- Carries light from a lamp inside a small quadcopter to its underside, where the pilot sees it from below and from the side.
- Needed: 800,000 a year, four to a craft.
- Datum: the guide's axis, upright, z from the ground.
- Lamp: 0.8 x 1.6 chip on the axis, shining down, lower face at z 20.4. It is soldered and must never be touched, even if the underside is knocked.
- Belly floor: z 8 to 9, with a round hole of 2.0 diameter. The way up to the lamp is clear for 1.5 mm round the axis.
- Neighbouring ribs stand 2 mm below the belly; nothing here may stand lower.
- It must stay in through landings and vibration.

A knock from below must end in the belly, so the guide goes in from outside and has a head wider than its hole. The head is 3 mm across, bears on the floor's outer face, and stands out 1.5 mm, less than the ribs beside it. Its rounded end spreads light sideways as well as down.

The rod is 1.9 mm at the belly and tapers by 0.6 degrees a side to release from the mould. It ends at z 19.8, which leaves 0.6 mm under the lamp.

Clear polycarbonate, injection moulded, suits both the light and the press fit. A plain rod pressed into a 2.0 mm hole would need a tight tolerance on both. Instead, three thin ribs, 2.2 mm across, crush by 0.2 mm as the rod goes in. Their tapered upper ends lead it into the hole.

The model, in CadQuery:

```python
"""Light guide. A polished rod under a lamp, pressed in from outside. Its frosted head shows all round and lights the floor; a knock on it goes into the belly, not into the lamp."""

import cadquery as cq

WALL = 1
BELLY_Z = 8
FLOOR_Z = BELLY_Z + WALL
BOARD_Z = 21
LAMP = (0.8, 1.6, 0.6)  # 0603
GUIDE_D, GUIDE_GAP, GUIDE_HEAD_D, GUIDE_PROUD = 1.9, 0.6, 3, 1.5  # the gap lies under the lamp; the head stands out less than the ribs beside it
GUIDE_HOLE_D, GUIDE_CRUSH, GUIDE_RIB_D = 2, 0.2, 0.5  # three ribs on the rod crush in the hole by this much across

RIB_R = (GUIDE_HOLE_D + GUIDE_CRUSH - GUIDE_RIB_D) / 2

ribs = (
    cq.Workplane("XY", origin=(0, 0, BELLY_Z))
    .polarArray(RIB_R, 60, 360, 3)
    .circle(GUIDE_RIB_D / 2)
    .extrude(FLOOR_Z - BELLY_Z)
)
lead_in = (
    cq.Workplane("XY", origin=(0, 0, FLOOR_Z))
    .polarArray(RIB_R, 60, 360, 3)
    .circle(GUIDE_RIB_D / 2)
    .extrude(0.7, taper=15)
)  # lead-in

head = (
    cq.Workplane("XY", origin=(0, 0, BELLY_Z))
    .circle(GUIDE_HEAD_D / 2)
    .extrude(-GUIDE_PROUD, taper=3)
    .faces("<Z")
    .edges()
    .fillet(1.2)
)
rod = (
    cq.Workplane("XY", origin=(0, 0, BELLY_Z))
    .circle(GUIDE_D / 2)
    .extrude(BOARD_Z - LAMP[2] - GUIDE_GAP - BELLY_Z, taper=0.6)
)

result = head.union(rod).union(ribs.union(lead_in))
```
